One lever of small flat-nose pliers: jaw, pivot and handle. Datum: pivot axis on the face where the levers meet; +y to the tip, +x to the handle's side, jaws shut.

- Turns on a 5.95 mm journal with a flush 90° head, 8.7 mm wide, 3.5 mm above the datum.
- The other lever's plate, radius 7.3 mm and 3.5 mm thick, turns beneath, up to 75°. That lever's flanks lie 6.3 mm either side of the pivot axis. The jaws meet at x = 0, tips first.
- Tip at y = 34, at most 2 mm deep; 40 HRC or more.
- A 4 × 0.5 mm leaf spring roots at (11.4, −40.3), pointing 27° inward from +y. A 1.4 mm rivet, 5 mm grip, holds it 3 mm behind the root. Its arm needs 1.9 mm of give, then support, 17 mm ahead.
- A soft 10 mm thick grip encloses the handle: x 8 to 19 at y = −40, 16 to 25 at −64, ending at −91.
- Load: 100 N at y = −71, work anywhere in the jaw.
- 200,000 a year.

A hard jaw and a slim handle in one piece, at this volume, point to a drop forging in C45, hardened to about 45 HRC. The handle parts at mid thickness with 7° draft, and tapers to stay inside the grip.

The neck, 12.5 mm behind the pivot, is the weakest part of the shank. It is 4.5 mm deep and 6.3 mm thick, with a modulus of about 15.7 mm³: 100 × 58.5 / 15.7 = 373 MPa, well below yield. The edge of the leaf's rivet hole is worked harder, at an estimated 540 MPa.

The lap leaves a 3.5 mm plate, and its 7.5 mm recess clears the other plate by 0.2 mm. Its shoulders end in flats that meet the other lever's flanks at 75°. The 6 mm bore gives the journal 0.05 mm of play. The gripping face falls back 0.1° from the tip, so the tips touch first.

A pad inside the handle carries the leaf's seat, then steps down 1.9 mm to a rest under the arm. A flat on the handle's outer side gives the small rivet its 5 mm grip.

The model, in CadQuery:

```python
"""Upper half."""

import cadquery as cq
from math import radians, sqrt, tan

OPENING = 20  # angle at which the springs hold the jaws
WIDEST = 75  # pulled this far open, the lap's shoulders lie flat on the other half's flanks
HEAD_WIDTH = 12.6
HEAD_THICK = 7
JAW_LENGTH = 34
TIP_DEPTH = 1.6
TIP_WIDTH, TAPER_ANGLE = 4, 4  # the gripping face narrows toward the tip
JAW_RELIEF = 0.1  # degrees by which the gripping face falls back from the tip, so that the tips meet first
BACK_ANGLE, BACK_RADIUS = 14, 30
EDGE_BREAK = 0.3
RECESS_RADIUS, SEAM = 7.5, 0.2
SHANK_FLAT = 1.4  # inner face of the shank, from the centre line
CROTCH_RADIUS = 1  # the cutter's corner between plate and shank
NECK_Y = -11
BEVEL_WIDTH, BEVEL_HEIGHT = 1.5, 1.2
FORGE_DRAFT = 7
JOURNAL_BORE = 6
SINK_DIA = 8.8
SINK_ANGLE = 90
LEAF_THICK = 0.5
LEAF_WIDTH = 4
CROSSING = 18.7  # the leaves meet this far behind the pivot
BLADE_ANGLE, BLADE_LENGTH = 43, 9.5  # the blade begins inside the grip
ARM_LENGTH, TAIL_LENGTH = 17, 6  # the arm flexes with the blade, the tail lies on the seat
LEAF_BEND = 16
PAD_LENGTH, PAD_DEPTH, PAD_RADIUS = 25, 3, 1  # forged inside the handle, under tail and arm
REST_GAP, STEP_RADIUS = 1.9, 3  # the knee gives this far, then lies on the pad, which spares the root
RIVET_GRIP = 5
RIVET_HOLE, RIVET_FLAT = 1.5, 3
BAR_ROWS = [
    (-6, -0.5, 7.2, 8.8), (-8, -0.5, 6.8, 7.9), (-10, -0.5, 6, 7), (-12.5, -0.5, 5.9, 6.3),
    (-15, 0.1, 6.6, 6), (-18, 1.7, 7.9, 5.8), (-22, 3.8, 9.5, 5.6),
    (-27, 6.4, 11.7, 5.6), (-34, 9.6, 14.7, 5.6), (-44, 13.6, 18.5, 5.5),
    (-55, 17.1, 21.7, 5), (-66, 18.7, 22.9, 4.7), (-76, 17.8, 21.8, 4.4),
    (-82, 16.5, 20.1, 3.9), (-85, 15.9, 18.9, 3.2), (-86, 16.3, 17.9, 2),
]
TOP, FLANK = HEAD_THICK / 2, HEAD_WIDTH / 2
PLATE_RADIUS = RECESS_RADIUS - SEAM
BACK_KNEE = JAW_LENGTH - (FLANK - TIP_DEPTH) / tan(radians(BACK_ANGLE))
TAPER_START = JAW_LENGTH - (TOP - TIP_WIDTH / 2) / tan(radians(TAPER_ANGLE))
HEEL_X = -JAW_LENGTH * tan(radians(JAW_RELIEF))
REST_START = sqrt(REST_GAP * (2 * STEP_RADIUS - REST_GAP))  # the step's curve leaves the seat at the leaf's root
REST_END = ARM_LENGTH + BLADE_LENGTH
LEAF_TIP = (cq.Location((ARM_LENGTH, 0, LEAF_THICK), (0, 1, 0), -LEAF_BEND)
            * cq.Location((BLADE_LENGTH, 0, 0)))
LEAF_RIVET = -TAIL_LENGTH / 2
SEAT = (cq.Location((0, 0, 0), (0, 0, 1), -OPENING / 2)
        * cq.Location((0, -CROSSING, 0), (0, 0, 1), 90 + BLADE_ANGLE + OPENING / 2)
        * cq.Location((0, 0, 0), (1, 0, 0), -90)
        * LEAF_TIP.inverse)


def forged_bar():
    """Shank and handle as forged: a bevelled bar, drafted from mid thickness."""
    sections = []
    for y, inner, outer, thick in BAR_ROWS:
        half_width, side = (outer - inner) / 2, thick / 2 - min(BEVEL_HEIGHT, thick / 4)
        bevel = [(half_width - side * tan(radians(FORGE_DRAFT)), side),
                 (half_width - min(BEVEL_WIDTH, half_width / 2), thick / 2)]
        flank = [(x, -z) for x, z in bevel[::-1]] + [(half_width, 0)] + bevel
        outline = flank + [(-x, -z) for x, z in flank]
        sections.append(cq.Wire.makePolygon(
            [cq.Vector(inner + half_width + x, y, z) for x, z in outline], close=True))
    return cq.Workplane(obj=cq.Solid.makeLoft(sections))


def handle():
    """The bar with a pad, stepped from the leaf's seat down to its rest, and a rivet hole with its flat"""
    pad = (
        cq.Workplane("XY")
        .box(PAD_LENGTH, LEAF_WIDTH, PAD_DEPTH, centered=(False, True, False))
        .edges("|Z").fillet(PAD_RADIUS)
        .translate((-TAIL_LENGTH, 0, -PAD_DEPTH))
    )
    steps = (
        cq.Workplane("XZ")
        .pushPoints([((REST_START + REST_END) / 2, STEP_RADIUS - REST_GAP)])
        .slot2D(REST_END - REST_START + 2 * STEP_RADIUS, 2 * STEP_RADIUS)
        .pushPoints([(LEAF_RIVET, LEAF_THICK - RIVET_GRIP - STEP_RADIUS)])
        .slot2D(RIVET_FLAT + 2 * STEP_RADIUS, 2 * STEP_RADIUS)
        .extrude(LEAF_WIDTH, both=True)
    )
    rivet = (
        cq.Workplane("XY")
        .pushPoints([(LEAF_RIVET, 0)])
        .circle(RIVET_HOLE / 2)
        .extrude(3 * RIVET_GRIP, both=True)
    )
    return (
        forged_bar()
        .union(pad.val().moved(SEAT))
        .cut(steps.val().moved(SEAT))
        .cut(rivet.val().moved(SEAT))
    )


def head():
    """Jaw and joint plate, before the lap is cut."""
    taper = (
        cq.Workplane("YZ")
        .polyline([(TAPER_START, TOP), (JAW_LENGTH, TIP_WIDTH / 2), (JAW_LENGTH, TOP)]).close()
        .extrude(HEAD_WIDTH, both=True)
    )
    jaw = (
        cq.Workplane("XY")
        .polyline([(HEEL_X, 0), (0, JAW_LENGTH), (-TIP_DEPTH, JAW_LENGTH), (-FLANK, BACK_KNEE), (-FLANK, 0)])
        .close()
        .extrude(TOP)
        .edges(cq.selectors.NearestToPointSelector((-FLANK, BACK_KNEE, TOP / 2))).fillet(BACK_RADIUS)
        .cut(taper)
    )
    shank_corner = (
        cq.Workplane("XY", origin=(SHANK_FLAT, -FLANK, 0))
        .box(FLANK - SHANK_FLAT, FLANK, TOP, centered=False)
    )

    def is_upper_back(edge):
        c = edge.Center()
        return c.z > TIP_WIDTH / 2 and c.y > 0 and c.x < -FLANK / 2 - EDGE_BREAK

    return (
        cq.Workplane("XY")
        .circle(PLATE_RADIUS).extrude(TOP)
        .intersect(cq.Workplane("XY").box(HEAD_WIDTH, 2 * RECESS_RADIUS, 2 * HEAD_THICK))
        .union(jaw)
        .union(shank_corner)
        .edges().filter(is_upper_back).chamfer(EDGE_BREAK)
        .mirror("XY", union=True)
    )


# The shank is cut flush with the head on all four sides.
half = (
    handle()
    .intersect(
        cq.Workplane("XY", origin=(SHANK_FLAT, 0, 0))
        .box(40, 200, HEAD_THICK, centered=(False, True, True))
    )
    .cut(cq.Workplane("XY", origin=(HEAD_WIDTH, 0, 0)).box(HEAD_WIDTH, -2 * NECK_Y, 2 * HEAD_THICK))
    .union(head())
)
half = (
    half.edges("|Z")
    .edges(cq.selectors.NearestToPointSelector((SHANK_FLAT, -PLATE_RADIUS, 0)))
    .fillet(CROTCH_RADIUS)
)

# The lap, in which the other half's plate turns; its shoulders end in stop faces along that half's flanks.
lap = (
    cq.Sketch()
    .circle(RECESS_RADIUS)
    .rect(HEAD_WIDTH, 2 * HEAD_WIDTH, angle=-WIDEST)
    .push([(SHANK_FLAT - HEAD_WIDTH / 2, -HEAD_WIDTH / 2)])
    .rect(HEAD_WIDTH, HEAD_WIDTH)
    .reset()
    .clean()
)
half = half.cut(cq.Workplane("XY").placeSketch(lap).extrude(-HEAD_THICK))

result = (
    half.copyWorkplane(cq.Workplane("XY", origin=(0, 0, TOP)))
    .pushPoints([(0, 0)])
    .cskHole(JOURNAL_BORE, SINK_DIA, SINK_ANGLE)
)
```
